This gear drives the hollow shaft that rolls a robot's wrist. A 27-tooth pinion, module 2.5, runs 135 mm from the shaft's axis and must turn the shaft at a third of its own speed, up to 1,000 rpm, with 36 N m at the shaft and 108 N m for moments.

Take the rear face of the shaft's sealed 50 × 80 × 16 mm ball bearing as datum. Behind it the pinion's teeth lie from 46 to 72 mm, a 14 × 6 mm key from 20 to 60 mm, and the shaft, 50.02 mm across, ends at 69 mm, where a 52 mm thrust washer runs. The oil-tight case leaves a radius of 108.6 mm. Yearly need: 300.

A third of the speed from 27 teeth means 81 teeth, and 27 + 81 at module 2.5 gives the 135 mm centres. The tips are 207.5 mm across, inside the case. At 108 N m the tooth force is 108 / 0.101 = 1,070 N, light for a 22 mm face in 16MnCr5, which is turned, hobbed and then hardened against wear.

The teeth sit at the rear end, 47 to 69 mm behind the bearing, wholly within the pinion's width. A 72 mm hub bridges the distance to the bearing, so no separate spacer is needed. Its last 3 mm step down to 61 mm, to press on the inner ring only. That ring is about 59.7 mm across; inside a 0.5 mm chamfer, as on the other edges, the flat would be 60 mm across and could rub the seal. So the chamfer here is 1 mm, which ends the flat at 59 mm.

The bore is 49.96 mm, a 0.06 mm press on the shaft, and the keyway runs right through so that it can be broached. Under the 72 mm hub 8.3 mm of wall remains over its middle and 7.4 mm at its corners.

The model, in CadQuery:

```python
"""Roll wheel. Its toothed rear end is z = 0; z points toward the bearing, whose rear face, the datum, is at z = 69."""

from math import acos, cos, degrees, pi, radians, sin, tan
import cadquery as cq

KEY = {17: (5, 5), 20: (6, 6), 24: (8, 7), 35: (10, 8), 50: (14, 6)}  # DIN 6885: width, height
GEAR_PRESS = 0.04


def polar(radius, angle):
    return radius * cos(radians(angle)), radius * sin(radians(angle))


def keyway(body, bore, start, end):
    """A hub's keyway, toward +X."""
    width, height = KEY[bore]
    reach = bore / 2 + height * 0.4 + 0.3
    slot = cq.Workplane("XY", origin=(0, 0, start)).box(reach, width, end - start, centered=(False, True, False))
    return body.cut(slot)


def teeth(blank, module, count, start, end, backlash=0.15):
    """Cuts involute tooth gaps into a blank; a tooth points along +X."""
    pitch_r, angle = module * count / 2, radians(20)
    base_r, root_r, tip_r = pitch_r * cos(angle), pitch_r - 1.25 * module, pitch_r + module
    involute = lambda a: tan(a) - a
    half = lambda r: degrees((pi * module / 2 - backlash) / 2 / pitch_r + involute(angle) - involute(acos(min(1, base_r / r))))
    low = max(base_r, root_r + 0.3)
    radii = (low, (low + tip_r) / 2, tip_r + 0.1)
    gaps = cq.Workplane("XY", origin=(0, 0, start)).circle(tip_r + 2).moveTo(*polar(low, -half(low)))
    for k in range(count):
        a, b = k * 360 / count, (k + 1) * 360 / count
        rising = [polar(r, a - half(r)) for r in radii]
        falling = [polar(r, a + half(r)) for r in reversed(radii)]
        gaps = (
            gaps.threePointArc(rising[1], rising[2])
            .lineTo(*falling[0])
            .threePointArc(falling[1], falling[2])
            .lineTo(*polar(root_r, a + half(low)))
            .lineTo(*polar(root_r, b - half(low)))
            .lineTo(*polar(low, b - half(low)))
        )
    return blank.cut(gaps.close().extrude(end - start))


MODULE = 2.5
J4_TEETH = (27, 81)
WALL_X = (-28, 4)
J4_WHEEL_X = -97
J4_TUBE = (50, 38)
EDGE = 0.5  # chamfer of the square outer corners


def tip_r(count):
    return MODULE * (count + 2) / 2


bore, tip, length = (J4_TUBE[0] - GEAR_PRESS) / 2, tip_r(J4_TEETH[1]), WALL_X[0] - J4_WHEEL_X

# (radius, z) profile
profile = [
    (bore, EDGE),
    (bore + EDGE, 0),
    (tip - EDGE, 0),
    (tip, EDGE),
    (tip, 22 - EDGE),
    (tip - EDGE, 22),
    (36, 22),
    (36, length - 3 - EDGE),
    (36 - EDGE, length - 3),
    (30.5, length - 3),
    (30.5, length - 1),  # the 1 mm chamfer keeps the end off the bearing's seal
    (29.5, length),
    (bore + EDGE, length),
    (bore, length - EDGE),
]
wheel = cq.Workplane("XZ").polyline(profile).close().revolve(360, (0, 0, 0), (0, 1, 0))
wheel = teeth(wheel, MODULE, J4_TEETH[1], 0, 22)
wheel = keyway(wheel, J4_TUBE[0], 0, length)

result = wheel
```
